Inside an electric cylinder, the piston must slide without turning while a ball screw drives it with 48 N·m, and 96 N·m for short peaks. Two of these pieces, on opposite sides, do that. Measured from the cylinder's axis, the aluminium barrel's bore is at 60 mm and its grooves, 20.3 mm wide, reach out to 67 mm. The 119 mm piston can have a pocket with its floor at 52 mm, anywhere in a free length of 192 mm between a guide band and a vent hole, and the floor may be tapped. Speed is up to 0.7 m/s and the inside may warm by 40 K. When parked, a grease nipple opens into the groove's floor 25 mm from the piece's middle. 120 are needed a year.

The piece rubs on aluminium, so it is acetal, milled from flat. It is 20 mm wide, which leaves 0.3 mm in the groove, and 14.5 mm high, so it stops 0.5 mm short of the groove's floor.

Each of the two takes 48 / (2 × 0.063) = 380 N. At 180 mm long with round ends, a flank has about 1,100 mm² in contact: 0.35 MPa, and twice that at peak.

Over 40 K acetal of this length grows about 0.8 mm. One M6 screw in the middle holds it, and the pocket is 181.1 mm long, so both ends are free to move. The head's seat is sunk 6.5 mm, so the head stays clear of the groove's floor. Two cross channels, 8 mm wide and 5 mm deep, lie 25 mm to each side of the middle; the nipple opens over one of them and the grease runs out to both flanks.

The model, in CadQuery:

```python
"""Slider. Its underside lies on z = 0, the pocket's floor, 52 mm from the cylinder's axis; z points outward and x along the cylinder."""

import cadquery as cq

CLEAR = {3: 3.4, 4: 4.5, 6: 6.6, 8: 9, 10: 11, 12: 13.5, 16: 17.5, 20: 22}  # clearance holes


def grid(xs, ys):
    return [(x, y) for x in xs for y in ys]


def both(*values):
    """Each value to both sides of the middle."""
    return sorted({way * v for v in values for way in (1, -1)})


SLIDER_L = 180
SLIDER_W = 20
SLIDER_H = 14.5
SLIDER_SUNK = 6.5
SLIDER_WAYS, SLIDER_WAY_W, SLIDER_WAY_DEEP = both(25), 8, 5  # cross channels bring the grease to both flanks

slider = (
    cq.Workplane("XY")
    .slot2D(SLIDER_L, SLIDER_W)
    .extrude(SLIDER_H)
    .faces(">Z")
    .workplane(origin=(0, 0, SLIDER_H))
    .cboreHole(CLEAR[6], 11, SLIDER_SUNK)
)
ways = (
    cq.Workplane("XY", origin=(0, 0, SLIDER_H))
    .pushPoints(grid(SLIDER_WAYS, [0]))
    .rect(SLIDER_WAY_W, SLIDER_W)
    .extrude(-SLIDER_WAY_DEEP)
)

result = slider.cut(ways)
```
